A robot's lid swings on two four-bar hinges, and this part is the fixed foot of the left one. It stands on the rear deck, held by two M5 screws 34 mm apart fore and aft. From the rear screw, the long link's pin is level with it and 13 up; the short link's pin is 13 behind and 23 up. Both links are 4 thick and 13 wide; the long one's middle plane runs 21.1 outboard of the screws, the short one's 12.9. Their pins are shoulder screws with 4 mm of M4 thread, and 0.1 of side play is wanted. The shut lid leaves 34 above the deck. When someone shoves the open lid, the short link pulls with 490 N, up and back at about 45 degrees, and the long one presses down with 210 N. It lives outdoors; 60 are needed yearly.

The two links run on opposite sides of one plane, 8.2 mm apart at their middles. With their thickness and play taken off, a 4 mm plate fits between. One bent angle in 304 stainless gives that plate and its foot, and needs no coating outdoors.

The foot turns inboard under the M5 screws, with 5.5 mm holes. The upright's bend ends 8 above the deck, so the lower pin's hole, at 13, lies in flat metal. Both pin holes are tapped M4. The second has a position tolerance of 0.06 from the first, since errors here would make the four-bar bind.

The plate reaches 29.5 up, 6.5 round the upper pin, and leaves 4.5 under the lid. At the rear it steps out above the foot to carry the short link's pin.

The short link lifts with about 340 N, 12.9 mm from the screw line. If only the rear 26 mm of the foot resist, less the 5.5 mm screw hole, that is about 80 MPa, well below the steel's yield.

The part in CadQuery (millimetres):

```python
"""Left hinge base.

Drawn in the robot's place: x is outboard, y rearward, z up. The rear screw's axis meets the deck at (131, 294, 670).
"""

import cadquery as cq

BEND = 4                            # inside bend radius
CLEAR = {3: 3.4, 4: 4.5, 5: 5.5, 6: 6.6, 8: 8.4, 12: 13}    # clearance holes
BODY_W = 590
BODY_L = 712
RIM_Z = 661
REAR_DECK_Z = 670
HINGE_X = 150
HINGE_T = 4
HINGE_R = 6.5
LONG_FOOT = (294, 683)
SHORT_FOOT = (307, 693)
HINGE_FOOT = 28
BASE_SCREW_X = 131
BASE_SCREW_Y = (260, 294)

zone = REAR_DECK_Z + HINGE_T + BEND
y0, y1, top = BASE_SCREW_Y[0] - 9, BASE_SCREW_Y[1] + 9, SHORT_FOOT[1] + HINGE_R
back = SHORT_FOOT[0] + HINGE_R

# Bent sheet, running rearward from y0
foot_x = HINGE_X - HINGE_FOOT
bend_x = HINGE_X - HINGE_T - BEND
part = (
    cq.Workplane("XZ", origin=(0, y0, 0))
    .moveTo(foot_x, REAR_DECK_Z)
    .lineTo(bend_x, REAR_DECK_Z)
    .tangentArcPoint((HINGE_X, zone), relative=False)
    .lineTo(HINGE_X, top)
    .lineTo(HINGE_X - HINGE_T, top)
    .lineTo(HINGE_X - HINGE_T, zone)
    .tangentArcPoint((bend_x, REAR_DECK_Z + HINGE_T), relative=False)
    .lineTo(foot_x, REAR_DECK_Z + HINGE_T)
    .close()
    .extrude(-(BODY_L / 2 - y0))
)

# A rounded outline in the side view
outline = (
    cq.Sketch()
    .polygon([(y0, RIM_Z), (y1, RIM_Z), (y1, zone + 4), (back, zone + 10), (back, top),
              (y0 + 14, top), (y0, zone + 10), (y0, RIM_Z)])
    .vertices()
    .fillet(5)
)
part = part.intersect(cq.Workplane("YZ").placeSketch(outline).extrude(BODY_W))

# Hinge screws, then base screws
part = part.cut(cq.Workplane("YZ").pushPoints([LONG_FOOT, SHORT_FOOT]).circle(4 / 2).extrude(BODY_W))
part = part.cut(
    cq.Workplane("XY", origin=(0, 0, REAR_DECK_Z))
    .pushPoints([(BASE_SCREW_X, y) for y in BASE_SCREW_Y])
    .circle(CLEAR[5] / 2)
    .extrude(HINGE_T)
)

result = part
```
